**Background:** A machining centre's coolant trough lies under its front, 2.68 m long and 260 mm wide. It is pushed in from the left over the shop floor and then stands there on two supports.

**Requirements**
- The trough's flat underside, of 2 mm steel sheet, must stand 40 mm above the floor, level with the neighbouring tank on its castors. Only then does the tank's outlet meet the trough's rubber seal.
- The supports sit under the trough's centre line, 965 mm to the left and right of the machine's middle.
- Full of coolant and chips, the trough weighs about 190 kg.
- They must slide lengthwise over floor joints without catching.
- Surroundings: wet floor, coolant, chips.
- Two per machine, 240 a year.

Height matters most, and tube 40 mm high has it as bought. A sawn length needs no further machining. S235 welds to the trough's floor, and the two are painted together.

Each skid lies along the trough, in the direction in which it is pushed. At 600 mm long it bridges floor joints, and it spreads the load under the thin sheet. Ends sawn square would catch on any joint that stands proud, so both are cut at 45° and rise from the floor, which leaves 600 mm on top and 520 mm underneath. Half the trough's weight is 190 × 9.81 / 2 = 930 N. The two upright walls of 3 mm carry that at 930 / (2 × 3 × 520) = 0.30 N/mm², so the wall is ample.

The weak side is tipping. Both skids stand on the centre line, under a trough of 260 mm. Tube only 40 mm wide would give little hold front to back: its flat underside reaches only 16 mm from the centre line, so 190 × 16 / (130 − 16) = 27 kg more on one rim would tip the full trough. The rubber seal round the tank's outlet can't steady that. So the tube is 120 × 40 × 3 mm, laid flat. Its flat underside reaches 56 mm from the centre line, and it takes 190 × 56 / (130 − 56) = 144 kg on one rim to tip the trough. That is to be tested with a full chip pan.

The part in OpenSCAD (millimetres):

```openscad
// Tank skid.

$fn = 96;

TUBE = [120, 40];  // wide, high
TUBE_WALL = 3;
TUBE_R = 4;
LENGTH = 600;
eps = 0.01;

// A flat bar with round corners, centred on the X axis.
module slab(length, size, radius) {
    rotate([90, 0, 90])
        linear_extrude(length, center = true)
            offset(r = radius)
                square(size - 2 * radius * [1, 1], center = true);
}

// Both ends are sawn at 45 degrees and rise from the floor, to slide over its joints.
// The length is that of the top.
module tube(length, size = TUBE, wall = TUBE_WALL, radius = TUBE_R) {
    high = size.y;
    stock = length + high;
    middle = (length - high) / 2;  // half the length, at half the height
    intersection() {
        difference() {
            slab(stock, size, radius);
            slab(stock + 2 * eps, size - 2 * wall * [1, 1], radius - wall);
        }
        rotate([90, 0, 0])
            linear_extrude(2 * size.x, center = true)
                polygon([[high - middle, -high], [middle - high, -high], [middle + high, high], [-middle - high, high]]);
    }
}

tube(LENGTH);
```
